- Guides a wing's tongue down into a drone's fuselage, and stops it where a sprung bolt can enter.
- Datum: the bolt's axis, on the inner face of a 3 mm plywood side frame. The frame can be given locating holes.
- Tongue: 4 mm thick, 18 wide at the front stations and 17.2 at the rear; one guide serves both. Its far face is 4.3 inboard of the frame, and its lower end 22 below the axis. That end is ramped to a lip 0.6 thick at the far face. Its corners are cut 2.5 in over the last 6 of height, so the lip is 13 long at the front and 12.2 at the rear.
- The bolt is 6 mm, in a tongue slot 6.5 high.
- Front tongues must be held within 0.2 mm fore and aft.
- Loads: 70 N fore and aft and 100 N down as the parachute opens. A hard landing gives more, until the wing meets the frame 0.6 mm lower.
- Outdoor dust; 600 a year.

The crew lowers the wing half blind, so the guide is a funnel: 24.2 mm wide at its mouth, 10 above the bolt, narrowing over 8 mm to 18.2. That leaves an 18 mm tongue 0.1 each way. The front tongues are allowed 0.2, and sintering scatters such a gap by some 0.2: a gap drawn 18.4 could come out at 18.6 and leave 0.3 each way, 0.1 too much. Drawn 18.2, it comes out between 18.0 and 18.4. Each guide must let in an 18.1 gauge and refuse an 18.4 one; a tight one is filed.

The floor lies 22 below the axis, exactly where the tongue ends, so its slot stops on the bolt. Only the thin far lip touches the floor. The guide must therefore be more than 4.3 deep; it is 5.5. On a lip 12 mm long, 100 N makes 100 / (0.6 x 12) = 14 MPa, which PA12 bears. A hard landing may dent the floor and needs a drop test.

Arms and floor are 4.5 mm wide, which gives some 370 mm² of glue face; 70 N along and 100 N down, 122 N together, load it with 0.33 MPa. Two 3 mm pegs on the back set the position in the frame while the glue cures. Sintering forms pegs and funnel together.

CAD program (CadQuery, mm):

```python
"""Tongue guide. Origin on the catch's axis, on the side frame's inner face; z points inboard."""

import cadquery as cq

PLY = 3
TONGUE_W = 18
TONGUE_DROP = 22
GUIDE_GAP, GUIDE_ARM, GUIDE_T, GUIDE_TOP, GUIDE_FLARE = TONGUE_W + 0.2, 4.5, 5.5, 10, (3, 8)  # a funnel whose floor stops the tongue with its slot on the bolt; its gap lets in an 18.1 gauge and refuses an 18.4 one
GUIDE_PEG, GUIDE_PEGS = 3, [(s * (GUIDE_GAP + GUIDE_ARM) / 2, -18) for s in (1, -1)]

inner, outer = GUIDE_GAP / 2, GUIDE_GAP / 2 + GUIDE_ARM
arm = [(inner, -TONGUE_DROP), (inner, GUIDE_TOP - GUIDE_FLARE[1]), (inner + GUIDE_FLARE[0], GUIDE_TOP), (outer, GUIDE_TOP), (outer, -TONGUE_DROP - GUIDE_ARM)]
guide = (
    cq.Workplane("XY")
    .polyline(arm + [(-x, y) for x, y in arm[::-1]])
    .close()
    .extrude(GUIDE_T)
    .union(cq.Workplane("XY").pushPoints(GUIDE_PEGS).circle(GUIDE_PEG / 2).extrude(-(PLY - 0.2)))
    .edges("<Z")
    .chamfer(0.4)
)

result = guide
```
